- Job: a bracket that stands on a robot's base plate and holds one side of a wheel drive. Each drive sits between two of them.
- Plate: 3 mm acrylic, with a notch 7.8 mm wide for each bracket. The web between the two notches of a pair is 18.86 mm wide. Half of the brackets reach their notch through a slot of 10.2 x 3.2 mm, from the plate's far side.
- Drive: flat sides, 18.8 mm apart. Two M3 screws pass through drive and brackets, 4.55 and 22.05 mm above the plate, on the notch's centre line.
- Room: the tyre runs 4.95 mm from the drive's outer side. Nothing may stand more than 31 mm above the plate, to stay clear of the ground.
- Load: a 40 N blow on the wheel, parallel to the plate, 13.3 mm above it and 27.25 mm out from the drive's middle, reaches the plate through one pair.
- No screws or glue into the plate.
- 24,000 a year, for indoor use.

The bracket has to lock into a sheet without a fastener of its own, so I make it a flat T, laser-cut from the same 3 mm acrylic as the plate.

The body is 10 mm wide, to pass the slot, and 27.5 mm tall. That leaves 3.85 mm of material above the upper screw hole. Its shoulders stand on the plate. A neck 7.6 mm wide fills the notch, and a crossbar of 16 x 5 mm hooks on the far side. The neck is 3.2 mm high, which gives 0.2 mm for the sheet's thickness. The drive's own screws then clamp the pair against the plate, so this play does not leave the bracket loose.

Acrylic cracks from sharp inner corners. Round reliefs of 1.5 mm radius at the crossbar ease them. Those of 0.75 mm under the shoulders miss the corners between neck and shoulder by 0.1 mm and leave them sharp. Before the bracket is made, each of these must move 0.4 mm toward the middle. The neck is 6.9 mm wide at its narrowest as drawn, and 6.1 mm after that change. The 40 N blow still has to be tested.

CAD program (build123d, mm):

```python
"""Motor tab. Its shoulders, at y = 0, stand on the plate, and the crossbar hooks beneath. The neck has play for the sheet's thickness; the motor screws clamp it to the plate's web."""

from build123d import *

FROM_BELOW = (Align.CENTER, Align.MIN)
FROM_ABOVE = (Align.CENTER, Align.MAX)
SHEET = 3
M3_CLEAR = 3.2
TAB_W, TAB_H, TAB_R = 10, 27.5, 1
NECK_W, CROSSBAR_W, CROSSBAR_H = 7.6, 16, 5
SHOULDER_RELIEF_R, SHOULDER_LAND, CROSSBAR_RELIEF_R = 0.75, 0.8, 1.5
SLOT_PLAY = 0.2
NECK_H = SHEET + SLOT_PLAY
MOUNT_PITCH = 17.5
AXLE_RISE = 13.3

with BuildPart() as tab:
    with BuildSketch() as outline:
        Rectangle(TAB_W, TAB_H, align=FROM_BELOW)
        Rectangle(NECK_W, NECK_H, align=FROM_ABOVE)
        with Locations((0, -NECK_H)):
            Rectangle(CROSSBAR_W, CROSSBAR_H, align=FROM_ABOVE)
        levels = outline.vertices().group_by(Axis.Y)
        fillet(levels[0] + levels[-1], TAB_R)
        # Round reliefs against cracks in the neck's corners. The upper pair misses the corners at the shoulders by 0.1 mm.
        with Locations((0, -SHOULDER_RELIEF_R)), GridLocations(TAB_W - 2 * SHOULDER_LAND, 0, 2, 1):
            Circle(SHOULDER_RELIEF_R, mode=Mode.SUBTRACT)
        with Locations((0, -NECK_H)), GridLocations(NECK_W + 2 * CROSSBAR_RELIEF_R, 0, 2, 1):
            Circle(CROSSBAR_RELIEF_R, mode=Mode.SUBTRACT)
        with Locations((0, AXLE_RISE)), GridLocations(0, MOUNT_PITCH, 1, 2):
            Circle(M3_CLEAR / 2, mode=Mode.SUBTRACT)
    extrude(amount=SHEET)

result = tab.part
```
